A removable carousel with up to 1 kg of sample tubes at 120 mm radius is carried and driven by this hub, which must place the tubes to within 0.3 mm round the circle. From the hub's foot as z 0, a 12 mm spindle enters to z 20 with a flat 5 mm off its axis, a 1 mm sensor disc hangs under the foot on two M3 screws at radius 11, 90° either side of the flat, and the carousel rests at z 33 with a 12.2 mm bore, two 6.1 mm holes at radius 23, the first on the flat's side and the second 120° anticlockwise from it, seen from above, and three M4 lock nuts 5 mm high at radius 21, at 60, 180 and 300° from the first hole, on screws that end at z 24. An M6 stud comes down the axis to z 44 to clamp the carousel, peak torque is 2.1 N m, and a fixed cover with a 62 mm hole is later lowered over the hub to z 25 to 28; yearly need 300.

Angle matters more than strength here. Two plain 6 mm pins pressed in at radius 23 would have 0.05 mm of play each way in the carousel's 6.1 mm holes. They stand 39.8 mm apart, and the carousel can turn about the middle between them; the farthest tube, 131.5 mm from there, would then move 0.05 x 131.5 / 19.9 = 0.33 mm, and miss the 0.3 mm by 0.03 mm. The pins are therefore 6.04 mm pin gauges, cut to length and chamfered. They leave 0.03 mm of play each way, and the tube moves 0.03 x 131.5 / 19.9 = 0.20 mm. At 2.1 N m each pin carries only 2.1 / 0.0398 = 53 N.

Aluminium 6061-T6 is light and turns well. The 30 mm body carries a 57 mm flange, 5 mm thick, which is wide enough for pins and nuts and passes the cover's hole with 2.5 mm to spare all round. Three 9.5 mm holes let the nuts sink into the flange, so the carousel lies flat on its face.

An 11.9 mm spigot, 20 mm long, leads the carousel on; it has 0.15 mm of play each way, so the pins do the centring. Its M6 thread starts at z 53, so the stud engages 9 mm. An M5 set screw bears on the spindle's flat, and two M3 threads in the foot hold the sensor disc. Pin and screw holes are drilled in a jig after turning, and the pins' holes are then reamed to 6.02 mm for the press fit.

CAD program (build123d, mm):

```python
"""Carousel hub. Two pins in its flange clock the carousel; the carousel's nuts sink into it, and the sensor disc is screwed to the hub's foot."""

import math
from build123d import *

UP = (0, 0, 1)
DOWN = (0, 0, -1)
RIGHT = (1, 0, 0)
BACK = (0, 1, 0)
UNDER = (Align.CENTER, Align.CENTER, Align.MAX)
PITCH = {3: 0.5, 4: 0.7, 5: 0.8, 6: 1, 8: 1.25, 10: 1.5}  # ISO coarse threads
DOWEL_PRESS = 0.02


def polar(centre, radius, angle):
    return centre[0] + radius * math.cos(math.radians(angle)), centre[1] + radius * math.sin(math.radians(angle))


def facing(point, way, x_way=None):
    """A place whose z axis points that way."""
    return Location(Plane(origin=point, z_dir=way, x_dir=x_way or (BACK if way[0] else RIGHT)))


def level(points, z, way=UP):
    """Places at one height, from points in plan."""
    return [facing((x, y, z), way) for x, y in points]


LOW_DISC_Z = 187
DRUM_BOLT_R = 21
HUB_D = 30
HUB_FLANGE = (57, 5)
SPIGOT_L = 20
GRIP_THREAD = 14
DRIVE_PIN_R = 23
DRIVE_PIN_D = 6.04  # pin gauges: plain pins of 6 have too much play in the carousel's holes of 6.1
DRUM_NUT_ROOM = 9.5
HOUSING_Z = 94
HOUSING_L = 56
BEARING_BORE = 12
SPINDLE_TOP = 174
COLLAR_H = 3
FLAG_Z = HOUSING_Z + HOUSING_L + COLLAR_H
FLAG_T = 1
HUB_Z, FLAG_SCREW_R = FLAG_Z + FLAG_T, 11
SET_SCREW_Z = 170
DRIVE_PINS = [polar((0, 0), DRIVE_PIN_R, angle) for angle in (0, 120)]
FLAG_HOLES = [(0, side * FLAG_SCREW_R) for side in (-1, 1)]
DRUM_BOLTS = [polar((0, 0), DRUM_BOLT_R, angle) for angle in (60, 180, 300)]


def holes(places, d, depth=12):
    """Plain holes that run in from each place."""
    with Locations(*places):
        Cylinder(d / 2, depth, align=UNDER, mode=Mode.SUBTRACT)


def tapped(places, d, depth):
    """Blind threads, drilled three pitches deeper."""
    holes(places, d, depth)
    holes(places, d - PITCH[d], depth + 3 * PITCH[d])


def turned(profile):
    """The half section of a round piece, from (diameter, z)."""
    with BuildSketch(Plane.XZ) as section:
        with BuildLine():
            Polyline([(d / 2, z) for d, z in profile], close=True)
        make_face()
    return section.sketch


seat, spigot, bore, (flange_d, flange_t) = LOW_DISC_Z - HUB_Z, BEARING_BORE - 0.1, SPINDLE_TOP - HUB_Z + 1, HUB_FLANGE
with BuildPart() as hub:
    revolve(turned([(0, bore), (BEARING_BORE, bore), (BEARING_BORE, 0.4), (BEARING_BORE + 0.8, 0), (HUB_D - 1, 0), (HUB_D, 0.5), (HUB_D, seat - flange_t), (flange_d - 1, seat - flange_t),
                    (flange_d, seat - flange_t + 0.5), (flange_d, seat - 0.5), (flange_d - 1, seat), (spigot, seat), (spigot, seat + SPIGOT_L - 1), (spigot - 2, seat + SPIGOT_L), (0, seat + SPIGOT_L)]))
    tapped([Pos(0, 0, seat + SPIGOT_L)], 6, GRIP_THREAD)
    holes(level(DRIVE_PINS, seat), DRIVE_PIN_D - DOWEL_PRESS, flange_t)
    holes(level(DRUM_BOLTS, seat), DRUM_NUT_ROOM, flange_t)
    holes([facing((HUB_D / 2, 0, SET_SCREW_Z - HUB_Z), RIGHT)], 5, HUB_D / 2)
    tapped(level(FLAG_HOLES, 0, DOWN), 3, 6.5)

result = hub.part
```
